A hand-held tester of up to 1 kg gets dropped a metre onto concrete, outdoors. Design the protection that goes over its closed plastic case and gives the hand a grip. In mm, with y up the centreline: the case runs from y=2.5 to 201.5, is 87 wide at the foot, 77 at the waist and 105 above y=124, and goes from z=−34.5 to 0, or to 5.5 at the head. Keep free the front labels, 61×99 centred on y=65 and 84×62 on y=164, and a hump of 80×57 at y=160 on the back. On the top end, fittings occupy x=−27 to 37 and z=−30.5 to −7. A lead is already attached there when this part goes on, with a plug up to 56 across. It must come off again for repairs, without tools.

It must cushion, grip and stretch, so it is a single EPDM moulding, 2.5 mm thick, that follows the case all round. Nothing is glued, and it peels off for repairs.

The front opening leaves at least 3 mm round both labels, and its lip holds the boot on. That edge is about 551 mm long and the case about 587 mm round, so the lip stretches some 7% on its way over, which EPDM takes easily. At the back an opening clears the hump by 0.5 mm a side.

The window in the top end is 72 × 25.5 mm. Its edge measures 183 mm, more than the 176 mm round a 56 mm plug, so the plug can be drawn through by bending the window open.

Six shallow scallops on each side of the waist, 13 mm apart, give the fingers a hold. They are 0.7 mm deep and leave 1.8 mm of rubber. The drop still has to be tested.

CAD program (build123d, mm):

```python
"""Boot."""

from functools import cache
from math import radians, tan
from build123d import *

LENGTH = 204
BOOT_PLAN = [(49, 0, 16), (41, 50, 250), (41, 121, 3), (55, 124, 10), (54, LENGTH, 10)]
BOOT_MOUTH = [(33.5, 9, 3), (33.5, 127.5, 4), (46.5, 129.5, 3), (46.5, 198, 3)]
BOOT_WALL, WALL, EDGE_R, DRAFT = 2.5, 2.5, 6, 1
INSIDE = BOOT_WALL + WALL
TOP_Y = LENGTH - BOOT_WALL
HEAD_Z, RAMP_Y = 5.5, (117, 129)
REAR_Z = -37
SPLIT_Z = -30.5
SCALLOP_Y = range(34, 100, 13)
END_Z = -18
POD = (80, 57)
POD_Y = 160


def on_end(x, z=END_Z):
    """A place on the case's drafted top end, z outward."""
    return Pos(x, TOP_Y, SPLIT_Z) * Rot(DRAFT - 90, 0, 0) * Pos(0, SPLIT_Z - z)


def across(point):
    """A place whose z runs along y."""
    return Pos(point) * Rot(-90, 0, 0)


def plan(corners, inset=0):
    """A symmetric outline with rounded corners."""
    corners = corners + [(-x, y, r) for x, y, r in reversed(corners)]
    with BuildSketch() as outline:
        Polygon(*[(x, y) for x, y, _ in corners], align=None)
        for x, y, r in corners:
            fillet(outline.vertices().sort_by_distance((x, y, 0))[0], r)
        if inset:
            offset(amount=-inset)
    return outline.sketch


@cache
def hull(inset):
    """The instrument's body, so far inside the boot's skin."""
    rear, front = REAR_Z + inset, BOOT_WALL - inset
    with BuildPart() as body:
        with BuildSketch(Plane.XY.offset(rear)):
            add(plan(BOOT_PLAN, inset - (SPLIT_Z - rear) * tan(radians(DRAFT))))
        extrude(amount=50, taper=DRAFT)
        with BuildSketch(Plane.YZ) as above:
            foot, crest = (y + inset / 5 for y in RAMP_Y)
            Polygon((-5, front), (foot, front), (crest, front + HEAD_Z), (210, front + HEAD_Z), (210, 30), (-5, 30), align=None)
            fillet(above.vertices().filter_by_position(Axis.X, 100, 150), 8)
        extrude(amount=60, both=True, mode=Mode.SUBTRACT)
        faces = body.faces()
        top = Shell([f for f in faces if f.normal_at().Z > 0.5])
        rim = [e for e in top.edges() if abs(e.center().X) > 1 or not 10 < e.center().Y < 190]
        fillet(rim + faces.sort_by(Axis.Z)[0].edges(), EDGE_R - inset)
    return body.part


def boot_window():
    with BuildPart() as window:
        with BuildSketch(Plane(across(on_end(4).position)).offset(-0.5)):
            RectangleRounded(72, 25.5, 7)
        extrude(amount=40)
    return window.part


with BuildPart() as scallop:
    with BuildSketch(Plane.YZ):
        with BuildLine():
            ThreePointArc((22, -18), (24, 0), (22, 18))
            Polyline((22, 18), (0, 18), (0, -18), (22, -18))
        make_face()
    revolve(axis=Axis.Z)
with BuildPart() as boot:
    add(hull(0))
    add(hull(BOOT_WALL), mode=Mode.SUBTRACT)
    with BuildSketch(Plane.XY.offset(-5)):
        add(plan(BOOT_MOUTH))
    extrude(amount=20, mode=Mode.SUBTRACT)
    with BuildSketch(Plane((0, POD_Y, REAR_Z))):
        RectangleRounded(POD[0] + 1, POD[1] + 1, 8.5)
    extrude(amount=INSIDE, mode=Mode.SUBTRACT)
    add(boot_window(), mode=Mode.SUBTRACT)
    for y in SCALLOP_Y:
        for skin, normal in hull(0).find_intersection_points(Axis((-60, y, (REAR_Z + BOOT_WALL) / 2), (1, 0, 0))):
            with Locations(skin + normal * 23.3):
                add(scallop.part, mode=Mode.SUBTRACT)

result = boot.part
```
